Job: to keep a camera head's pan bearing in its plastic plate when somebody lifts the whole rover, 6.5 kg, by the head.

Datum: pan axis, at the top face of the bearing.
- 6805 bearing: outer ring 37 across, inner ring 28.8. Only the outer ring may be touched.
- A turning collar, 28.5 across, rises through the middle.
- The plate has a round recess, 53.6 across and 2 deep, whose floor is level with the bearing's top.
- Three countersunk ST2.9 screws, heads 5.5 across, on radius 22.5 at 60°, 180° and 300°.
- The turret sweeps 0.5 mm above the plate, so nothing may stand proud.
- One a year, used in dust.

A flat ring does this, and the recess gives its thickness: 2 mm, level with the plate. I have it laser-cut from 5052 sheet and drill and countersink the holes in a jig. A plastic ring this thin would creep under the screws.

The bore is 33.5. That laps 1.75 mm over the bearing's outer ring and leaves 2.5 mm to the turning collar, and more than 2 mm to the inner ring. The outside is 53, with 0.3 mm all round in the recess.

Lifting the rover puts 64 N on the ring, about 21 N on each screw. The countersinks are 6.3 mm wide, which sinks the heads level. An ST2.9 head measures 5.5 mm only across its blunted rim; its 90° cone would run out to 6.3 mm at the top. In countersinks of 5.6 mm, just wide enough for the rim, the heads would stand up to (6.3 - 5.6) / 2 = 0.35 mm proud, and the turret would clear them by only 0.15 mm. Each cone takes 1.55 of the 2 mm thickness and leaves 0.45 mm of straight hole under the head, enough for 21 N. Outside the countersink there is still 0.85 mm to the edge.

CAD program (FreeCAD, mm):

```python
"""Bearing retainer."""

import math
import FreeCAD as App
import Part
from FreeCAD import Vector

CLEAR = 3.2
RETAINER_BORE, RETAINER_D, RETAINER_T, RETAINER_SINK, RETAINER_SCREWS = 33.5, 53, 2, 6.3, (22.5, 3, 60)  # sink: the full cone of an ST2.9 head; screws: radius, count, first angle


def polar(radius, degrees):
    return radius * math.cos(math.radians(degrees)), radius * math.sin(math.radians(degrees))


RETAINER_SCREW_AT = [polar(RETAINER_SCREWS[0], RETAINER_SCREWS[2] + k * 360 / RETAINER_SCREWS[1]) for k in range(RETAINER_SCREWS[1])]


def make_bearing_retainer():  # holds the pan bearing down in the head plate
    ring = Part.makeCylinder(RETAINER_D / 2, RETAINER_T)
    ring = ring.cut(Part.makeCylinder(RETAINER_BORE / 2, RETAINER_T))
    sink_depth = RETAINER_SINK / 2  # 90 degree cone, down to its tip
    for x, y in RETAINER_SCREW_AT:
        ring = ring.cut(Part.makeCylinder(CLEAR / 2, RETAINER_T, Vector(x, y, 0)))
        ring = ring.cut(Part.makeCone(0, RETAINER_SINK / 2, sink_depth, Vector(x, y, RETAINER_T - sink_depth)))
    return ring


result = make_bearing_retainer()
Part.show(result)
```
